Please design the side link of a small two-roller bogie. It carries one leg of a pallet stacker over floor joints.

The datum is the pivot pin's axis, 37 above the floor. The pin is 20 mm and runs in a dry bush, 23 outside and 12 long, pressed into the link. The rollers' axles, also 20 mm, lie 50 in front and 50 behind at the same height. They don't turn, and 5 mm spring pins lock them so that they can be punched out. From the bogie's middle plane, rollers and washers reach to 37 and the leg's cheeks begin at 50.

The hollow leg ends 100 in front of the pivot. Its opening is 100 wide and reaches from 2 below the axis to 28 above. The bogie may rock about 4.5° each way and no more.

A bogie carries 5.6 kN on two links. We build 160 links a year.

With 13 mm between washer and cheek, the link is 12 mm S355 plate, which leaves 1 mm of side play. It also matches the bush's length and leaves 3.5 on each side of the spring pins' holes.

The body is 38 high. At the bush hole it sees 1.4 kN x 50 / 2,250 mm³ = 31 MPa.

To limit the rocking, the plate carries on as a tongue that enters the leg by 15. The tongue is 11.2 high and lies in the middle of the 30 mm opening, so it has 9.4 above and below. This needs no separate stop. The body's underside slopes up to the tongue before it reaches the leg's lower wall.

The outline is laser-cut. The three bores are reamed in one jig, because their spacing keeps the axles parallel. Zinc plating protects it. One shape serves both sides of the bogie.

CAD program (FreeCAD, mm):

```python
"""Bogie link. Its tongue reaches into the leg, whose walls stop the bogie's rocking.

It is drawn lying flat: z is the pivot's axis, x runs to the rear and y up from it, and the plate lies from z = 0 to 12.
"""

import FreeCAD as App
import Part
from FreeCAD import Vector

BACK, UP = Vector(0, 1, 0), Vector(0, 0, 1)
SIDES = (1, -1)
GROUND_CLEARANCE = 25
LEG_H = 50
LEG_WALL = 10
TANDEM = 50
PIN_D = 20
LINK_BUSH_D = 23
ROLL_PIN_D = 5
LOAD_D = 74
LINK_T = 12
LINK_H = 38
TONGUE_REACH = 115
TONGUE_PLAY = 9.4


def pad(points, amount):
    """A plate through (u, v) or (u, v, corner radius)."""
    corners = [Vector(p[0], p[1], 0) for p in points]
    plate = Part.Face(Part.makePolygon(corners + corners[:1])).extrude(UP * amount)
    for u, v, radius in (p for p in points if len(p) == 3):
        middle = Vector(u, v, amount / 2)
        plate = plate.makeFillet(radius, [e for e in plate.Edges if e.CenterOfMass.distanceToPoint(middle) < 1e-4])
    return plate


def bore(x, d):
    """A cutter along z, right through the plate."""
    return Part.makeCylinder(d / 2, LINK_T + 2, Vector(x, 0, -1), UP)


TONGUE_Y = tuple(GROUND_CLEARANCE - LOAD_D / 2 + z for z in (LEG_WALL + TONGUE_PLAY, LEG_H - LEG_WALL - TONGUE_PLAY))

half, (low, high) = LINK_H / 2, TONGUE_Y
link = pad([(TANDEM + half, -half, half - 1), (TANDEM + half, half, half - 1), (0, half), (-TANDEM, high), (-TONGUE_REACH, high), (-TONGUE_REACH, low),
            (-TANDEM - 2 * half, low), (-TANDEM - half, -half, 10)], LINK_T)
for s in SIDES:
    link = link.cut(bore(s * TANDEM, PIN_D))
link = link.cut(bore(0, LINK_BUSH_D))
# the link's two spring pins, one through each axle, upright in use
for s in SIDES:
    link = link.cut(Part.makeCylinder(ROLL_PIN_D / 2, LINK_H + 2, Vector(s * TANDEM, -half - 1, LINK_T / 2), BACK))

result = link
Part.show(result)
```
